On the sprung stem of a suction cup, the coil spring needs a lower seat and the stroke needs an end. The stem is an 18 mm rod that rises from a flat hexagon shoulder, 24 mm across flats; call that shoulder zero. The underside of the fixed guide is at 107 mm. Between them works a spring of 29 mm outside diameter and 2.3 mm wire, 98 mm long when fitted and about 23 mm when solid. The stem must stop after 50 mm of travel, and a robot may then press on it with 500 N. 325 are needed a year.

One turned piece does both jobs. Its flange is 29 mm across, like the spring, and 9 mm high, which fills the gap between the shoulder and the 98 mm spring. From it a tube rises to 57 mm, so it meets the guide after exactly 50 mm. The spring is then still 48 mm long, far from solid.

The tube is 23 mm outside, inside a spring of 24.4 mm bore, and keeps the coils from bowing out against the rod. Its own bore of 18.5 mm slips over the rod, and the spring holds it down, so it needs no fixing. The wall left is 2.25 mm: 500 N on 147 mm² is 3.4 MPa. With so little stress, aluminium 6061 serves and keeps the moving stem light.

The part in CadQuery (millimetres):

```python
"""Spring seat. Its tube guides the spring, and meets the sleeve, which is the fixed guide, at the end of the stroke.
Heights count from the suction cup's lips, so the hexagon shoulder is z = 53."""

import cadquery as cq

LEAD_IN = 0.4
NIPPLE_TOP = 53
STROKE = 50
SLEEVE_FROM = 160
SPRING_D = 29
SPRING_FROM = 62
SEAT_TUBE_D, SEAT_BORE = 23, 18.5

SEAT_TOP = SLEEVE_FROM - STROKE

result = (
    cq.Workplane("XY", origin=(0, 0, NIPPLE_TOP))
    .circle(SPRING_D / 2)
    .extrude(SPRING_FROM - NIPPLE_TOP)
    .faces(">Z")
    .workplane()
    .circle(SEAT_TUBE_D / 2)
    .extrude(SEAT_TOP - SPRING_FROM)
    .faces(">Z")
    .edges()
    .chamfer(LEAD_IN)
    .faces(">Z")
    .workplane()
    .hole(SEAT_BORE)
)
```
